We need the front and rear members of a dished shower seat, 4,000 a year. Each ties together eight teak boards, 24 thick, that run front to back.

Datum: the inner face, at mid-length, at the seat's lowest top surface. The boards' tops follow an arc of 3,800 radius. Their centres are 31.75, 95.25, 158.75 and 222.25 along that arc on both sides. Each enters square to the arc with a round-edged tenon 31.8 wide, 7.8 thick and 25 long, at mid-thickness, with a 2 mm fillet at its root.

Below, a level apron touches at mid-length, 24 under the datum. Level spacers, 20 wide, have their tops 16 under the datum. They are centred at ±224 and reach 19.5 past the inner face.

A sitter may put 1,500 N anywhere on it. Bare skin touches the outer edges, and it is soaked daily. Room: 280 each way from mid-length, 69 out from the inner face.

The arc and the eight tenons set this shape. I cut the rail from a straight teak blank about 32 mm thick. At its 250 mm ends the arc slopes only 3.8 degrees, so the grain runs nearly along it and no bending is needed.

It is 24 mm thick, flush with the boards, and 42 mm wide, which leaves 16 mm behind the 26 mm mortises. The worst load falls between apron and spacer, 214 mm apart: 1,500 x 214 / 4 on about 3,900 mm³ through a mortise gives some 20 MPa. Wet teak breaks at about 80 MPa.

At ±224 the underside has risen only 6.6 mm, but the spacers stand 8 mm high. Level housings take up the difference. They stop 19.8 mm in, so they don't show at the front.

A router cuts the mortises with round ends and a 2 mm lead-in. Outer corners are rounded 10 mm and outer edges 2 mm.

CAD program (CadQuery, mm):

```python
"""Seat rail. The inner face lies on y = 0, the middle of the thickness at the origin."""

from math import degrees
import cadquery as cq

SEAT_W, SEAT_D, SEAT_T = 500, 345, 24
DISH_R = 3800
RAIL_W, CORNER_R, EDGE_R = 42, 10, 2
SLATS = 6
SLAT_W = 52
GAP = 11.5
SEAT_TENON = (32, 8, 25)  # wide, thick, long
OVERHANG = 4
LEG = 44
GLUE_ROOM = 1
MOUTH = 2
SPACER_W, SPACER_L, SPACER_T = 20, 100, 8
HOUSING_R, HOUSING_PLAY = 4, 0.3  # corners of a spacer's housing, and room round it for the wood to move
BOLT_Y = 100
PITCH = SLAT_W + GAP
SLAT_L = SEAT_D - 2 * RAIL_W
SLAT_AT = [(i - (SLATS - 1) / 2) * PITCH for i in range(SLATS)]  # along the dish
SIDE_AT = (SLATS + 1) / 2 * PITCH
MID_R = DISH_R + SEAT_T / 2
LEG_X = (SEAT_W - LEG) / 2 - OVERHANG
HOUSING = (SPACER_W + 2 * HOUSING_R, 2 * HOUSING_R, BOLT_Y + SPACER_L / 2 - SLAT_L / 2 + HOUSING_PLAY)  # wide, high, long
HOUSING_Z = SPACER_T - SEAT_T / 2  # its level floor, below the middle of the seat and so negative


def on_dish(part, along):
    """The part moved from the dish's lowest point, so far along the arc of the seat's top surface."""
    return part.rotate((0, 0, MID_R), (0, 1, MID_R), -degrees(along / DISH_R))


def mortise(size):
    wide, thick, long = size
    mouth = cq.Workplane("XZ").slot2D(wide + 2 * MOUTH, thick + 2 * MOUTH).extrude(MOUTH, taper=45)
    return mouth.union(cq.Workplane("XZ").slot2D(wide, thick).extrude(long + GLUE_ROOM))


rail = (
    cq.Workplane("XZ")
    .center(0, MID_R)
    .circle(DISH_R + SEAT_T)
    .circle(DISH_R)
    .extrude(RAIL_W)
    .intersect(cq.Workplane("XY").box(SEAT_W, 4 * RAIL_W, 4 * SEAT_T))
)
rail = rail.edges("|Z").edges("<Y").fillet(CORNER_R)
rail = rail.edges("not(|Z or >Y)").fillet(EDGE_R)

seat_mortise = mortise(SEAT_TENON)
for s in (-SIDE_AT, *SLAT_AT, SIDE_AT):
    rail = rail.cut(on_dish(seat_mortise, s))

# housings for the spacers, stopped short of the front
housings = (
    cq.Workplane("XZ")
    .pushPoints([(-LEG_X, HOUSING_Z - HOUSING_R), (LEG_X, HOUSING_Z - HOUSING_R)])
    .slot2D(*HOUSING[:2])
    .extrude(HOUSING[2])
)
rail = rail.cut(housings)

result = rail
```
